- Needed: 1,000 a year, for a benchtop robot arm.
- Covers the small belt drive on the flat side of the forearm and keeps fingers out (IP30).
- Datum: elbow axis x 0, y 0; wrist axis x 160; forearm face z 39.5.
- Two M3 threads in that face, at (118, −27) and (126, 27).
- Under the cover: two pulleys, up to Ø16, at x 80 and 160, tops at z 51.3; a round cap with screw heads, Ø62, at x 160, up to z 44, with a grease nipple up to z 48; screw heads at (86, ±20), up to z 42.5.
- The upper arm's cover is rounded to radius 42 at the elbow axis and widens to a half width of 43 toward the shoulder. The elbow folds up to 121° from straight, and the two covers must not touch.
- No working load; indoors.

Folding decides the plan shape. At 121° the upper arm's flank lies at about 60° to the forearm, so the elbow end is a blunt nose at x 55 with flanks running back at 60°. The gap left is small, about 1 mm, an estimate still to be tested.

The cover is moulded in ABS with 2 mm walls and 3° of draft. It is 14.5 mm deep, so its inside is at z 52, 0.7 mm above the pulleys. Round the wrist the outside radius is 35.8 mm, which clears the 62 mm cap inside.

Each screw passes through a 6.4 mm boss that runs the full depth to the forearm's face. Tightening then loads the boss and does not pull the roof down onto the belt. The rim seats flat on the forearm all round.

CAD program (FreeCAD, mm):

```python
"""Forearm belt cover."""

import math

import FreeCAD as App
import Part
from FreeCAD import Vector


def cos(degrees):
    return math.cos(math.radians(degrees))


def tan(degrees):
    return math.tan(math.radians(degrees))


def polar(radius, degrees, about=(0, 0)):
    return about[0] + radius * cos(degrees), about[1] + radius * cos(degrees - 90)


FOREARM = 160
CLEAR = {3: 3.4, 4: 4.5, 5: 5.5, 6: 6.6, 8: 9}
LINK_HALF = 39.5
FOREARM_COVER_R, FOREARM_COVER_Z, FOREARM_COVER_NOSE, COVER_WALL = (40, 35.8), 54, (55, 7), 2
FOREARM_COVER_SCREWS = [(118, -27), (126, 27)]
CORNER_R = 5


def cover_outline(inset, z):
    """Round corners and their tangents; an inset keeps the centres of the corners."""
    r0, r1 = FOREARM_COVER_R
    lean = math.degrees(math.acos((r0 - r1) / FOREARM))
    nose_x, nose_y = FOREARM_COVER_NOSE

    # The sloping side and the long side, moved in by the corner radius, meet at the shoulder's centre
    (ax, ay), (bx, by) = polar(1, 150), polar(1, lean)
    a = ax * nose_x + ay * nose_y - CORNER_R
    b = r0 - CORNER_R
    det = ax * by - ay * bx
    shoulder_x, shoulder_y = (a * by - ay * b) / det, (ax * b - a * bx) / det
    tip_x = nose_x + CORNER_R
    tip_y = (a - ax * tip_x) / ay

    corners = [
        ((FOREARM, 0), r1, -lean, lean),
        ((shoulder_x, shoulder_y), CORNER_R, lean, 150),
        ((tip_x, tip_y), CORNER_R, 150, 180),
        ((tip_x, -tip_y), CORNER_R, 180, 210),
        ((shoulder_x, -shoulder_y), CORNER_R, 210, 360 - lean),
    ]
    arcs = []
    for centre, radius, start, end in corners:
        points = [Vector(*polar(radius - inset, angle, centre), z) for angle in (start, (start + end) / 2, end)]
        arcs.append(Part.Arc(*points))
    edges = []
    for arc, following in zip(arcs, arcs[1:] + arcs[:1]):
        edges.append(arc.toShape())
        edges.append(Part.LineSegment(arc.EndPoint, following.StartPoint).toShape())
    return Part.Wire(edges)


def forearm_cover_body(inset=0):
    """Round at the wrist, and pointed at the elbow to clear the upper arm when folded."""
    top = FOREARM_COVER_Z - inset
    narrowing = (top - LINK_HALF) * tan(3)
    body = Part.makeLoft([cover_outline(inset, LINK_HALF), cover_outline(inset + narrowing, top)], True, True)
    rim = [e for e in body.Edges if e.CenterOfMass.z > top - 0.01]
    return body.makeFillet(3 - inset, rim)


def screw_cones(d, z1, draft):
    """A cone at each screw from LINK_HALF to z1, widening by the draft as it goes."""
    height = z1 - LINK_HALF
    return [
        Part.makeCone(d / 2, d / 2 + height * tan(draft), height, Vector(x, y, LINK_HALF))
        for x, y in FOREARM_COVER_SCREWS
    ]


bosses = screw_cones(6.4, FOREARM_COVER_Z, 1)
holes = screw_cones(CLEAR[3], FOREARM_COVER_Z + 1, 0.6)

hollow = forearm_cover_body(COVER_WALL)
for boss in bosses:
    hollow = hollow.cut(boss)

cover = forearm_cover_body().cut(hollow)
for hole in holes:
    cover = cover.cut(hole)

result = cover
Part.show(result)
```
